- An upright inside a drawer cabinet that holds one end of five ball slides against a side wall. There are two on each wall.
- Datums: the wall's inner face, and the upper edge of the floor's 1 mm flange, on which the upright can stand.
- Slide backs lie 19.7 mm from the wall. Their fixing holes, 4.1 mm, are 27.5 mm above the flange edge and then every 72 mm.
- Free length along the wall: 26 mm to either side of the line of holes. Free height: 362 mm.
- With a loaded drawer right out, a slide presses the front upright down with 216 N and lifts the rear one with 121 N. All five may be out together: 1,080 N down.
- Damp vans and workshops.
- Quantity: 8,000 a year.

Five slides need one straight, stiff face 19.7 mm off a thin wall. A hat section gives that face and two feet to weld in a single piece. I fold it from 1.5 mm DC01, laser cut so that all five holes are pierced in one set-up and their pitch does not depend on assembly.

The crown is 22 mm wide. The 15 mm feet leave 13.5 mm flat for spot welds and just fill the free length. At 343 mm the section stands on the floor's flange, which takes the downward load directly: 1,080 N on two feet, 27 mm × 1 mm in all, is 40 MPa. At a hole, 216 N on 4 mm × 1.5 mm is 36 MPa.

The holes are 4.3 mm, so a 4 mm rivet still enters after powder coating. The piece is symmetrical both ways, with a hole at mid-height, so the same one fits front, rear, left and right.

The part in OpenSCAD (millimetres):

```openscad
/*
Carrier. Upright for one end of five slides; the crown's face lies on x = 0, and the wall's inner face on x = 19.7.
z = 0 is at mid-height, 171.5 mm above the edge of the floor's flange.
*/

$fn = 96;
eps = 0.01;

WIDTH = 416;
SIDE = WIDTH / 2;
SHEET = 1;
STILE = 33;
RAIL = 36;  // height of the top and bottom front rails
PAN_FLANGE = RAIL;  // spot-weld lap of top and bottom; the carriers stand on its edge
LEVELS = 5;
PITCH = 72;
LOWEST = 39.5;
LEVEL_Z = [for (n = [LEVELS - 1 : -1 : 0]) LOWEST + PITCH * n];
FRAME_X = SIDE - STILE - 1;
SLIDE_DEEP = 13.3;  // between two coats of powder; the slide takes a side space of 12.7 to 13.2, and its mounting tongue 0.5 more
SLIDE_Z = 24;
SLIDE_X = FRAME_X + SLIDE_DEEP;
RIVET_HOLE = 4.1;
COATED_HOLE = RIVET_HOLE + 0.2;  // with room for the powder
CARRIER_T = 1.5;
CARRIER_CROWN = 22;
CARRIER_FOOT = 15;
CARRIER_DEEP = SIDE - SHEET - SLIDE_X;
CARRIER_Z = LEVEL_Z[floor(LEVELS / 2)] + SLIDE_Z;
CARRIER_L = 2 * (CARRIER_Z - PAN_FLANGE);

crown = CARRIER_CROWN / 2;
wall = CARRIER_DEEP - CARRIER_T;
inner = crown - CARRIER_T;
foot = crown + CARRIER_FOOT;

// points of an arc about c, from angle a to angle b
function arc(c, r, a, b, n = $fn / 4) =
    [for (i = [0 : n]) let (t = a + (b - a) * i / n) c + r * [cos(t), sin(t)]];

// half of the section, from the middle of the crown to one foot
module half_section() {
    // square bends of inside radius CARRIER_T
    crown_bend = [2 * CARRIER_T, inner - CARRIER_T];
    foot_bend = [wall - CARRIER_T, crown + CARRIER_T];

    polygon(concat(
        [[wall, foot]],
        arc(foot_bend, CARRIER_T, 0, -90),
        arc(crown_bend, 2 * CARRIER_T, 90, 180),
        [[0, 0], [CARRIER_T, 0]],
        arc(crown_bend, CARRIER_T, 180, 90),
        arc(foot_bend, 2 * CARRIER_T, -90, 0),
        [[CARRIER_DEEP, foot]]
    ));
}

module carrier() {
    linear_extrude(height = CARRIER_L, center = true)
        union() {
            half_section();
            mirror([0, 1]) half_section();
        }
}

module holes() {
    for (n = [0 : LEVELS - 1])
        translate([-eps, 0, PITCH * (n - (LEVELS - 1) / 2)])
            rotate([0, 90, 0])
                cylinder(d = COATED_HOLE, h = CARRIER_T + 2 * eps);
}

difference() {
    carrier();
    holes();
}
```
